An insulating end piece for a wound stator. One piece is to serve both ends: 10,000 a year for the front and as many again for the rear, where it also carries a circuit board.

Datum: motor axis, stack's face z = 0, first pole on x.
- Stack: bore 47.2; eight poles 11 wide; slot backs 36.9 from the axis, coated 0.13.
- Coils: 0.85 wire, 0.92 over its enamel, up to four layers, wound tight over the pole ends. They must not slip into the bore.
- Coil ends rise at (36.2, -6.1) and (36.2, 8.9) from each pole, into 1.15 board holes.
- Board: 1.6 thick, underside at z = 7.3; three 2.15 holes at radius 38.5, at 112.5, 247.5 and 292.5 degrees. It must be located before the wire ends, which reach z = 9.9, and stay fixed.
- Room: radius 24.4 inside; outside, 39.5 on the square's sides and 38.3 on its diagonals. From the stack's face it is 18 deep at the front and 11.5 at the rear.
- Winding at 105 °C.

Insulation, wire guide and board carrier can be one moulding. PA6-GF30 stands the heat, is stiff enough for wound wire and can be staked hot.

A plate 1 thick covers the stack's face. Skirts 3 long in the backs of the slots locate it, with a thinner tip to find the way in. Over each pole a crown with 1.2 radii keeps the wire off sharp iron. A guard 4.8 high stands at its inner end; the two layers that come near it reach about 4, so they can't slip into the bore.

Outside the coils a rim rises to 7.3 and carries the board. Its grooves are 0.8 wide at the foot and 0.9 at the top. They pinch the wire, which is 0.92 over its enamel, and hold each end under its hole.

Three posts on the rim end in pointed 2 mm studs. They reach z = 11.9, which is 2 beyond the wire ends, so the board is on its studs before the wires enter. What stands above the board is there to be staked, and must be before the rear is closed, where the room is only 11.5 deep. It makes heads 3.6 wide and 0.75 high, which end at z = 9.65. At the front the studs stay unused, which is cheaper than a second mould.

The model, in CadQuery:

```python
"""Slot insulator."""

from math import cos, degrees, hypot, radians, sin, tan
import cadquery as cq

FRAME = 85.85
HALF = FRAME / 2
POLES, POLE_TEETH, POLE_TOOTH_ANGLE = 8, 6, 6.9
ROTOR_D = 47
AIR_GAP = 0.1  # between a honed bore and a ground rim
TOOTH_W = 1.15
STEM_W = 11
YOKE = 6
SHOE_TIP_R = 26
SHOE_ROOT = 27
BORE_D = ROTOR_D + 2 * AIR_GAP
SLOT_BACK = HALF - YOKE
POLE_ANGLE = 360 / POLES
SHOE_ANGLE = (POLE_TEETH - 1) / 2 * POLE_TOOTH_ANGLE + degrees(TOOTH_W / BORE_D)
SLOT_COAT, COAT_PLAY = 0.13, 0.07  # the coat isn't drawn; wire and skirts leave room for it, and varnish fills the rest
SKIRT_T, SKIRT_L, SKIRT_LEAD = 1.2, 3, 0.25  # a skirt in the back of each slot locates the plate
PLATE_T, PLATE_BORE, PLATE_EDGE = 1, 49.4, 38
CROWN_R, GUARD_AT, GUARD_H = 1.2, 26.5, 4.8  # the wire bends over the crown, behind the guard
RIM_INSIDE, RIM_T, RIM_H, MOULD_DRAFT = 35.8, 1.2, 7.3, 1  # the rim carries the board
ANCHOR_W, ANCHOR_GROOVE, GROOVE_DRAFT = 3.2, 0.8, 0.5  # a groove in the rim pinches each coil end and holds it under its hole in the board
POST_D, POST_R, STUD_D, STUD_H, STUD_TIP = 3.2, 38.5, 2, 4.6, 0.8  # three pointed studs key the board and locate it 2 before the coil ends enter
LINER = SLOT_COAT + COAT_PLAY
COIL_BACK = SLOT_BACK - LINER - SKIRT_T
WIRE_D, WIRE_PITCH = 0.85, 0.92  # the enamel fills the gap between turns
LAYER_ENDS = (8, 0.5, 3, 1.5)  # the row, counted from the yoke, at which each layer ends; the last two lie where the slot is widest
FIRST_POLE = 270  # the pole on -y, from which the studs' angles are counted


def turned(point, angle):
    """The point turned about the axis."""
    c, s = cos(radians(angle)), sin(radians(angle))
    return (point[0] * c - point[1] * s, point[0] * s + point[1] * c)


def lean(height, draft):
    return height * tan(radians(draft))


STUDS = [turned((POST_R, 0), FIRST_POLE + POLE_ANGLE / 2 + a) for a in (-POLE_ANGLE, 0, 180)]


def across_slot(point):
    """The point's mirror image on the next pole."""
    return turned((point[0], -point[1]), POLE_ANGLE)


def slot_wall(inset):
    """Half a winding slot beside the pole on +x, moved in from the iron: shoe's tip, stem's root, stem's top, slot's corner."""
    tip = turned((SHOE_TIP_R, 0), SHOE_ANGLE)
    slope = (SHOE_ROOT - tip[0]) / (tip[1] - STEM_W / 2)
    lift, back, stem = inset * hypot(1, slope), SLOT_BACK - inset, STEM_W / 2 + inset
    lip = inset / hypot(1, slope)
    return [(tip[0] + lip, tip[1] + slope * lip), (SHOE_ROOT + lift - slope * inset, stem), (back, stem), (back, back * tan(radians(POLE_ANGLE / 2)))]


def wire_at(layer, row, side):
    """Where a turn lies in the slot beside the pole on +x."""
    return (COIL_BACK - WIRE_D / 2 - row * WIRE_PITCH, side * (STEM_W / 2 + LINER + WIRE_D / 2 + layer * WIRE_PITCH))


def wire_passes():
    """Each pass of the wire through a slot as (layer, row, side); it steps on by half a row at either end of the pole."""
    passes = [(0, 0, -1)]
    for layer, last_row in enumerate(LAYER_ENDS):
        while passes[-1][1] != last_row:
            _, row, side = passes[-1]
            passes.append((layer, row + (-0.5 if layer % 2 else 0.5), -side))
    return passes


PASSES = wire_passes()
COIL_START, COIL_FINISH = [(RIM_INSIDE + WIRE_D / 2, wire_at(*PASSES[k])[1]) for k in (0, -1)]


def round_slot(half):
    """A line round the slot, from its half up to the slot's corner."""
    return [*half, *map(across_slot, half[-2::-1])]


def slot_back(at):
    """Half the slot's back, at that distance from the axis."""
    return [(at, STEM_W / 2 + LINER), (at, at * tan(radians(POLE_ANGLE / 2)))]


def octagon(flat_r):
    """The corners of an outline with a flat across each pole, at that distance from the axis."""
    corner = (flat_r, flat_r * tan(radians(POLE_ANGLE / 2)))
    return [turned(corner, k * POLE_ANGLE) for k in range(POLES)]


def on_poles(part):
    """The part repeated on every pole."""
    return part.newObject([s.rotate((0, 0, 0), (0, 0, 1), k * POLE_ANGLE) for k in range(POLES) for s in part.vals()])


def make_slot_insulator():
    window = round_slot([slot_wall(-2 * PLATE_T)[0], *slot_wall(LINER)[:2], *slot_back(COIL_BACK)])
    root, tip = (round_slot(slot_back(COIL_BACK + t)) + round_slot(slot_back(COIL_BACK))[::-1] for t in (SKIRT_T, SKIRT_T - SKIRT_LEAD))
    crown_l, stud_r = RIM_INSIDE + RIM_T / 2 - GUARD_AT, STUD_D / 2 - lean(STUD_H - STUD_TIP, MOULD_DRAFT)
    rim_l = RIM_H - PLATE_T

    skirt = (
        cq.Workplane("XY")
        .polyline(root).close()
        .workplane(offset=-SKIRT_L)
        .polyline(tip).close()
        .loft(ruled=True)
    )

    guard = (
        cq.Workplane("XY", origin=(GUARD_AT, 0, PLATE_T))
        .rect(RIM_T, STEM_W + 2 * LINER)
        .extrude(GUARD_H - PLATE_T, taper=MOULD_DRAFT)
    )
    pole_end = (
        cq.Workplane("XY")
        .box(crown_l, STEM_W + 2 * LINER, PLATE_T + CROWN_R, centered=(False, True, False))
        .translate((GUARD_AT, 0, 0))
        .edges("|X and >Z").fillet(CROWN_R)
        .union(guard)
    )

    widening = 2 * lean(rim_l, GROOVE_DRAFT)
    groove = (
        cq.Workplane("XY", origin=(-WIRE_D / 2, 0, PLATE_T))
        .slot2D(2 * WIRE_D, ANCHOR_GROOVE)
        .workplane(offset=rim_l)
        .slot2D(2 * WIRE_D + widening, ANCHOR_GROOVE + widening)
        .loft(ruled=True)
    )

    anchors = (
        cq.Workplane("XY", origin=(0, 0, PLATE_T))
        .pushPoints([COIL_START, COIL_FINISH])
        .rect(2 * (PLATE_EDGE - COIL_START[0]), ANCHOR_W)
        .extrude(rim_l, taper=MOULD_DRAFT)
    )
    inside = (
        cq.Workplane("XY", origin=(0, 0, PLATE_T))
        .polyline(octagon(RIM_INSIDE)).close()
        .workplane(offset=rim_l)
        .polyline(octagon(RIM_INSIDE + lean(rim_l, MOULD_DRAFT))).close()
        .loft(ruled=True)
    )
    insulator = (
        cq.Workplane("XY", origin=(0, 0, PLATE_T))
        .polyline(octagon(RIM_INSIDE + RIM_T)).close()
        .extrude(rim_l, taper=MOULD_DRAFT)
        .union(on_poles(anchors))
        .cut(inside)
    )
    for x, y in (COIL_START, COIL_FINISH):
        insulator = insulator.cut(on_poles(groove.translate((x, y, 0))))

    plate = (
        cq.Workplane("XY")
        .polyline(octagon(PLATE_EDGE)).close()
        .extrude(PLATE_T)
        .cut(cq.Workplane("XY").circle(PLATE_BORE / 2).extrude(PLATE_T))
        .cut(on_poles(cq.Workplane("XY").polyline(window).close().extrude(PLATE_T)))
    )
    insulator = insulator.union(plate).union(on_poles(skirt)).union(on_poles(pole_end))

    post = (
        cq.Workplane("XZ")
        .polyline([
            (0, 0),
            (POST_D / 2, 0),
            (POST_D / 2 - lean(RIM_H, MOULD_DRAFT), RIM_H),
            (STUD_D / 2, RIM_H),
            (stud_r, RIM_H + STUD_H - STUD_TIP),
            (STUD_D / 4, RIM_H + STUD_H),
            (0, RIM_H + STUD_H),
        ])
        .close()
        .revolve(360, (0, 0, 0), (0, 1, 0))
    )
    for x, y in STUDS:
        insulator = insulator.union(post.translate((x, y, 0)))
    return insulator


result = make_slot_insulator()
```
